Roll containers bump along walls on rollers at their lower corners. Each roller hangs on a bolt from a plate under the container's frame; design that plate. Datum: the roller's axis at the frame's underside, with +x and +y pointing outward.

- Two bumper tubes of stainless 304, 30 mm wide with 1.5 mm walls, meet in a mitre above. Their outer faces are at x = 22 and y = 22.
- A 30 mm square post, open at its end, comes down inside the corner, from -38 to -8 in both directions.
- An M10 bolt enters from below on the axis. It can reach 10 mm above the plate's lower face.
- Knocks on the roller: taken as 1 kN sideways, 17 mm below the plate.
- Nothing may project beyond the tubes.
- Washed after each trip; 160 a year.

The bolt's axis lies under thin-walled tube, which can't hold a thread. The plate supplies the thread and spreads the knocks into both tubes. A 1 kN knock makes about 17 N·m at its face.

It is 12.7 mm stainless 304, laser-cut, with an M10 thread right through. The bolt's 10 mm of engagement equals its diameter. Stainless welds to the frame and needs no coating.

The outer edges stop at 20 mm, 2 mm inside the tubes. Both arms run back to -55 mm, so each tube gets a long seam. The inner corner is cut off diagonally between the arms, which saves weight but still leaves the post's open end covered. Wash water therefore can't spray straight up into it. The outermost corner has a 12 mm radius and the others 5 mm. The outline is symmetrical about its diagonal, so one plate fits all four corners.

The part in CadQuery (millimetres):

```python
"""Corner plate."""

import cadquery as cq

T_PLATE = 12.7


def make_corner_plate():
    """About the roller's axis; +x and +y point outward."""
    return (
        cq.Workplane("XY")
        .polyline([(20, 20), (-55, 20), (-55, -20), (-20, -55), (20, -55)])
        .close()
        .extrude(-T_PLATE)
        .edges("|Z")
        .edges("not >(1,1,0)")
        .fillet(5)
        .edges("|Z")
        .edges(">(1,1,0)")
        .fillet(12)
        .faces(">Z")
        .workplane(origin=(0, 0, 0))
        .hole(2 * 5)
    )


result = make_corner_plate()
```
